We need the plate that joins two neighbouring AA cells in series in a toy's cell bay. Three go in each toy, 300,000 a year.

The datum is the middle of the plate's place, where the bay's end wall meets its floor.
- The cell axes lie 7.4 mm to either side and 7.2 mm above the floor. One cell touches with its plus pip. The other presses through a coil spring, 5.5 mm across, soldered to the plate. The plus cell is on the left in some places and on the right in others.
- At the plus pole two shoulders, each 1.6 wide and 8.5 high, stand on the wall with 6.2 between them.
- T-shaped guides, 3 high, stand at 14.8 to either side. Their stems are 1.2 wide and leave a 0.7 slot along the wall.
- The floor is 1.8 thick, with an opening 6.0 by 1.1 at the datum, against the wall.
- A rib of the cover passes 13.3 above the floor.

It carries 2.1 A and about 5 N from each cell, in dry indoor air. It must stay in when the cells are out.

One plate has to serve with the plus pole on either side, so I make it symmetrical. It is 28.2 mm wide, 13.2 high and 0.5 thick, which leaves 0.1 mm at each guide's stem and 0.2 in the slot.

Four notches, 2.2 wide and 8.8 deep, clear the shoulders whichever way the poles lie. They leave a 5.6 mm tongue on each cell's axis, just wide enough for the 5.5 mm spring.

A tag 4.8 wide runs down from the middle through the floor. Once the plate is in its guides, the tag is folded by 90° under the floor with a 0.5 mm inside radius and 0.05 mm to spare. That holds the plate without a screw or glue.

The plate is blanked from DC01 steel strip, which folds without cracking, and nickel plated so that it solders and doesn't rust. All corners but the two at the tag's end have a 0.5 mm radius.

The model, in FreeCAD:

```python
"""Bridge contact. Its tag is folded under the bay's floor once the plate is in its guides.

The origin is the datum; y points up from the floor, z from the end wall toward the cells.
"""

import math
import FreeCAD as App
import Part
from FreeCAD import Vector

CELL_PITCH = 14.8
BAY_WALL = 1.8
CONTACT_T = 0.5
CONTACT_H = 13.2
CONTACT_R = 0.5
POLE_GAP = 6.2
POLE_W = 1.6
POLE_H = 8.5
TAG_L = 5


def mirrored(half):
    return half + [(-u, v) for u, v in reversed(half)]


def contact_outline(cells):
    """Corners of the flat plate, with its tag, that serves so many cells; it is notched for the shoulders at a plus pole."""
    wide, tongue = cells * CELL_PITCH / 2 - 0.7, POLE_GAP / 2 - 0.3
    axis = (cells - 1) * CELL_PITCH / 2
    notches = [(axis + tongue + POLE_W + 0.6, axis + tongue), (axis - tongue, axis - tongue - POLE_W - 0.6)][:cells]
    comb = [corner for a, b in notches for corner in ((a, 0), (a, POLE_H + 0.3), (b, POLE_H + 0.3), (b, 0))]
    return mirrored([(wide, CONTACT_H), (wide, 0), *comb[:-1], (comb[-1][0], -TAG_L)])


def contact_blank(cells):
    points = [Vector(u, v, 0) for u, v in contact_outline(cells)[::-1]]
    outline = Part.makePolygon(points + points[:1])
    plate = Part.Face(outline).extrude(Vector(0, 0, CONTACT_T))
    corners = [e for e in plate.Edges if abs(e.CenterOfMass.z - CONTACT_T / 2) < 1e-6]
    return plate.makeFillet(CONTACT_R, corners)


root = CONTACT_R - BAY_WALL - 0.05
leg = TAG_L + root - math.pi / 2 * (CONTACT_R + CONTACT_T / 2)

# The plate stays flat down to the root of the tag
plate = contact_blank(2).cut(
    Part.makeBox(2 * CELL_PITCH, TAG_L, CONTACT_T, Vector(-CELL_PITCH, root - TAG_L, 0))
)

# The tag bends through a quarter turn, then runs straight along z
tag_root = min(plate.Faces, key=lambda f: f.CenterOfMass.y)
bend = tag_root.revolve(Vector(0, root, CONTACT_T + CONTACT_R), Vector(-1, 0, 0), 90)
bend_end = max(bend.Faces, key=lambda f: f.CenterOfMass.z)
tag = bend_end.extrude(Vector(0, 0, leg))

result = plate.multiFuse([bend, tag]).removeSplitter()
Part.show(result)
```
